Cover the bolt head in the front of a tightening knob. The opening is a hexagon, 11.0 mm across flats at its floor, widening outward by 0.6 degrees a side, and 3 mm deep. The floor is only a narrow ledge: inside it is a hexagonal hole about 10.3 mm across flats, with the bolt's head 1.6 mm further down.

Under the middle of each flat the ledge has a notch 2.5 mm wide and 0.7 mm deep, where a moulding scar can hang. The cover is cemented in by hand, any way round, and should finish flush. The knob is black ABS. There is no load beyond a fingertip, and 50,000 are needed each year.

ABS bonds well to an ABS knob and matches its colour, so I mould the cover in that. The hexagon is 10.85 mm across flats, 0.15 mm less than the opening's floor, which leaves a thin cement gap and lets it drop in without force. At 3 mm high it finishes flush with the front.

A solid 3 mm plate could sink in the middle of the visible face. I hollow the underside with a round recess, 7.8 mm across and 1.4 mm deep, leaving 1.6 mm of face. The sides stay straight over so short a height. The outer edge has a 0.2 mm chamfer.

The gate feeds the rim from below, at the middle of a flat. Its scar, up to 0.5 mm proud, then hangs in whichever 0.7 mm notch lies under it and does not lift the cover.

CAD program (CadQuery, mm):

```python
"""Knob cap."""

import math

import cadquery as cq

DRAFT = 1
SNUG = 0.15
KNOB_WALL = 1.6
CAP_AF, CAP_CHAMFER = 11, 0.2
CAP_H = 3

cap = (
    cq.Workplane("XY")
    .polygon(6, (CAP_AF - SNUG) / math.cos(math.pi / 6))
    .extrude(CAP_H)
    .faces(">Z")
    .edges()
    .chamfer(CAP_CHAMFER)
)

# hollow underneath
hollow = (
    cq.Workplane("XY")
    .circle(CAP_AF / 2 - KNOB_WALL)
    .extrude(CAP_H - KNOB_WALL, taper=DRAFT)
)

result = cap.cut(hollow)
```
